Inside each arm of a waiter robot a level member carries half of a tray rack. Take the front face of the upright upper arm, which is 25 mm wide steel, as zero; the member is welded square to it and runs forward. A steel block, 16 mm square and 70 mm long, is welded under it with its middle at 318.5 mm, and the rack hangs there with up to 95 N, whose centre lies 394 mm out when all the dishes stand in one front quarter. The trays may not visibly sag. A plastic shell, 40 mm wide inside, encloses the member, and two level 3.5 mm screws clamp the shell's halves across it at 83.5 and 233.5 mm. It works indoors, out of sight. We build 200 arms a year.

The member is a cantilever with its highest stress at the weld: 95 N × 394 mm = 37 N m. Square tube suits it, because its flat end meets the upper arm without shaping and the block lies flat beneath it. A round tube would need a fitted joint at the block.

I take 25 x 25 x 2 mm, as wide as the upper arm. Its section modulus is about 1,230 mm³, so the stress is 30 MPa, and the tube's own bending lowers the block by 0.4 mm. Mild steel is ample, and welds to its neighbours without care. A solid bar would only add weight out in front.

The length is 355.5 mm, which leaves 2 mm beyond the block for its weld. Two 4.5 mm holes cross the tube from side to side for the shell's screws. They lie at mid height, where bending hardly stresses the walls. One saw cut at each end and two drilled holes finish the piece before welding.

The model, in build123d:

```python
"""Forearm tube. Runs along its own y from the front end."""

from build123d import *

ARM_TUBE = 25
TUBE_WALL = 2
TUBE_R = 1
ARM_Y = 16
FOREARM_END = -352
FOREARM_SCREWS = (-80, -230)
CLEAR = {3: 3.4, 4: 4.5, 5: 5.5, 6: 6.6, 8: 9}
X = Vector(1, 0, 0)


def peg(point, way, d, length, start=0):
    """A cylinder along way, from start to start + length beyond the point."""
    return Solid.make_cylinder(d / 2, length, Plane(Vector(point) + Vector(way) * start, z_dir=Vector(way)))


def square_tube(width, wall=TUBE_WALL):
    with BuildSketch() as section:
        RectangleRounded(width, width, TUBE_R + wall)
        RectangleRounded(width - 2 * wall, width - 2 * wall, TUBE_R, mode=Mode.SUBTRACT)
    return section.sketch


FOREARM_L = ARM_Y - ARM_TUBE / 2 - FOREARM_END

with BuildPart() as tube:
    extrude(Plane.XZ * square_tube(ARM_TUBE), amount=-FOREARM_L)
    add([peg((0, y - FOREARM_END, 0), X, CLEAR[4], 40, -20) for y in FOREARM_SCREWS], mode=Mode.SUBTRACT)

result = tube.part
```
